Each photometer has a concave mirror, a flat mirror and a concave grating, all 24.9 mm across and 5 mm thick at the centre, and each needs a carrier that lets it be tilted, moved a little along its axis and, for the grating, turned about that axis. The holder's wall stands 12 mm behind the centre of the optical face; an M3 screw on the axis reaches 5.5 mm out of the wall and pulls the carrier back, against three M3 screws at 8 mm radius that need about 1 mm of gap. Light meets the grating at up to 59° from its normal and must not be shaded, the holder's foot lies 15.5 mm below the axis, rooms are at 5 to 40 °C, and 4,500 carriers a year are wanted.

The grating has to turn about its own axis, so the carrier is round, and turning from 6061 bar suits it. One part serves all three optics.

The seat is 25 mm across, which leaves 0.05 mm around the glass for adhesive and for the metal's shrinkage in the cold. It is only 2 mm deep. The 5 mm optic then stands 3 mm proud, so the rim cannot shade light that arrives at a steep angle.

The floor is 6 mm thick and leaves the 1 mm gap to the holder. The pulling screw crosses that gap and has 4.5 mm of thread in the floor's M3 hole; its tip stops 1.5 mm short of the glass. The back is flat, so the three adjusting screws bear on it in any turned position.

An outside diameter of 28 mm gives the seat a 1.5 mm wall and clears the holder's foot by 1.5 mm. The cup is anodised black against stray light.

The model, in OpenSCAD:

```openscad
// Optic cup.

$fn = 96;
eps = 0.01;

OPTIC_D = 25;

CUP = [[27.2, 0], [28, 0.4], [28, 8]];
CUP_H = 8;
CUP_FLOOR = 6;
HOLE_D = 3;

// Revolves a list of [diameter, z] about z.
module turned(profile) {
    rotate_extrude()
        polygon(concat(
            [[0, profile[0][1]]],
            [for (p = profile) [p[0] / 2, p[1]]],
            [[0, profile[len(profile) - 1][1]]]
        ));
}

difference() {
    turned(CUP);
    translate([0, 0, CUP_FLOOR])
        cylinder(d = OPTIC_D, h = CUP_H - CUP_FLOOR + eps);
    translate([0, 0, -eps])
        cylinder(d = HOLE_D, h = CUP_FLOOR + 2 * eps);
}
```
